Needed: the fixed half of a hinged clamp that holds a welding torch of 24 to 35 mm diameter, 300 a year, close to heat and spatter. Use the axis of a 25 mm torch as datum, with y toward the support and z across.

The support is a swivel disc 40 mm across, its face at y = 42, z = −7; an M8 screw comes through its centre and reaches 13 mm past the face. The other half closes to y = −2. It turns on a 4 mm pin at y = −7, z = −38, with a 10.6 mm gap in its middle for the hinge. An M6 wing screw at z = 30 pulls the halves together with 1.2 kN. Two insulating strips, 34 × 16 × 2 mm, must lie between torch and metal. If the air lift drives the torch onto the work, it pushes with 400 N.

Seat, neck and hinge lug point in different directions, so an investment casting in A356 saves much milling. Only the swivel's face, a window behind the lug and the holes are machined.

The seat is a V of 120°, which centres any torch from 24 to 35 mm on two lines. Its flanks carry the 2 mm strips and put a 25 mm torch exactly on the datum.

A neck 22 mm across leads to a 38 mm pad for the swivel. At 400 N and 42 mm the bending moment is 17 N m. Around the M8 thread that gives 17,000 / 1,027 mm³ = 17 MPa. The thread is 15 mm deep, enough for the screw's 13 mm.

The body is 34 mm wide, the length of the strips, and 11 mm thick at the wing screw, which threads directly into it. The hinge lug is 10 mm wide with a 4.1 mm hole, so it turns freely on the pin.

CAD program (CadQuery, mm):

```python
"""Clamp base."""

import math
import cadquery as cq

PITCH = {3: 0.5, 4: 0.7, 5: 0.8, 6: 1, 8: 1.25, 10: 1.5}  # ISO 261 coarse
SWIVEL_D = 40
CLAMP_W, CLAMP_HALF, CLAMP_REACH, CLAMP_GAP, TORCH_D = 34, 43, 42, 4, 25
CLAMP_SHIFT, CLAMP_SCREW, CLAMP_HINGE, CLAMP_LUG, CLAMP_WINDOW, SWIVEL_THREAD = 7, 30, (-7, -38), 10, -23, 15
CLAMP_BASE_T = 11
CLAMP_RISE = 23
CLAMP_EYE = 4.5
SEAT_HALF = 20
VEE_SLOPE = 30
VEE_FLOOR = 15
LINER_T = 2


def core_depth(d, depth):
    """How deep a blind thread's core hole goes."""
    return depth + 1.5 * PITCH[d] + 0.1


def outline(*corners):
    """A sketch through corners (x, y), or (x, y, radius) where they are rounded."""
    s = cq.Sketch().polygon([c[:2] for c in (*corners, corners[0])])
    for x, y, r in (c for c in corners if len(c) == 3):
        s = s.vertices(cq.NearestToPointSelector((x, y, 0))).fillet(r).reset()
    return s


def prism(sketch, width):
    """Extrudes a section (y, z) to a width, centred on the torch's axis."""
    return cq.Workplane("YZ", origin=(-width / 2, 0, 0)).placeSketch(sketch).extrude(width)


VEE_APEX = (TORCH_D / 2 + LINER_T) / math.cos(math.radians(VEE_SLOPE))
SWIVEL_AT = (0, CLAMP_REACH, -CLAMP_SHIFT)  # the swivel's face, from the torch's axis


def clamp_base_casting():
    y, z = CLAMP_HINGE
    g, back, top = CLAMP_GAP / 2, CLAMP_GAP / 2 + CLAMP_BASE_T, CLAMP_RISE
    jaw = outline(
        (g, -CLAMP_HALF, 1), (back, -CLAMP_HALF, 3), (back, -21, 2), (top, -16, 2),
        (top, 16, 2), (back, 21, 2), (back, CLAMP_HALF, 3), (g, CLAMP_HALF, 1),
    )
    slope = math.tan(math.radians(VEE_SLOPE))
    seat_y = VEE_APEX - SEAT_HALF * slope
    floor_z = (VEE_APEX - VEE_FLOOR) / slope
    seat = outline(
        (0, -SEAT_HALF), (seat_y, -SEAT_HALF, 1.5), (VEE_FLOOR, -floor_z, 1.5),
        (VEE_FLOOR, floor_z, 1.5), (seat_y, SEAT_HALF, 1.5), (0, SEAT_HALF),
    )
    lug = outline((4, z - 4), (4, z + 4), (y - CLAMP_EYE, z + 4, 3), (y - CLAMP_EYE, z - 4, 3))
    swivel = cq.Workplane("ZX", origin=SWIVEL_AT)
    neck = swivel.circle(22 / 2).extrude(18 - CLAMP_REACH)
    disc = cq.Workplane("ZX", origin=SWIVEL_AT).circle((SWIVEL_D - 2) / 2).extrude(-7)

    under_disc = cq.selectors.BoxSelector(
        (-12, CLAMP_REACH - 7.5, -CLAMP_SHIFT - 12), (12, CLAMP_REACH - 6.5, -CLAMP_SHIFT + 12), boundingbox=True
    )
    neck_foot = cq.selectors.BoxSelector(
        (-12, CLAMP_RISE - 0.5, -CLAMP_SHIFT - 12), (12, CLAMP_RISE + 0.5, -CLAMP_SHIFT + 12), boundingbox=True
    )
    return (
        prism(jaw, CLAMP_W)
        .cut(prism(seat, CLAMP_W))
        .union(prism(lug, CLAMP_LUG))
        .union(neck)
        .union(disc)
        .edges(under_disc).fillet(2)
        .edges(neck_foot).fillet(2)
    )


def clamp_window():
    low, high = CLAMP_HINGE[1] + 5, CLAMP_WINDOW
    return (
        cq.Workplane("XY", origin=(0, 0, (low + high) / 2))
        .box(CLAMP_LUG + 0.6, CLAMP_GAP / 2 + CLAMP_BASE_T, high - low, centered=(True, False, True))
        .edges("|Y").fillet(3.2)  # milled corners are round
    )


result = (
    clamp_base_casting()
    .copyWorkplane(cq.Workplane("ZX", origin=SWIVEL_AT))
    .circle(8 / 2).cutBlind(-SWIVEL_THREAD)
    .copyWorkplane(cq.Workplane("ZX", origin=SWIVEL_AT))
    .circle(round(8 - PITCH[8] + 0.01, 1) / 2).cutBlind(-core_depth(8, SWIVEL_THREAD))
    .copyWorkplane(cq.Workplane("ZX", origin=(0, 0, CLAMP_SCREW)))
    .circle(6 / 2).cutBlind(15)
    .cut(clamp_window())
    .copyWorkplane(cq.Workplane("YZ", origin=(-CLAMP_W / 2, *CLAMP_HINGE)))
    .circle(4.1 / 2).cutBlind(CLAMP_W)
)
```
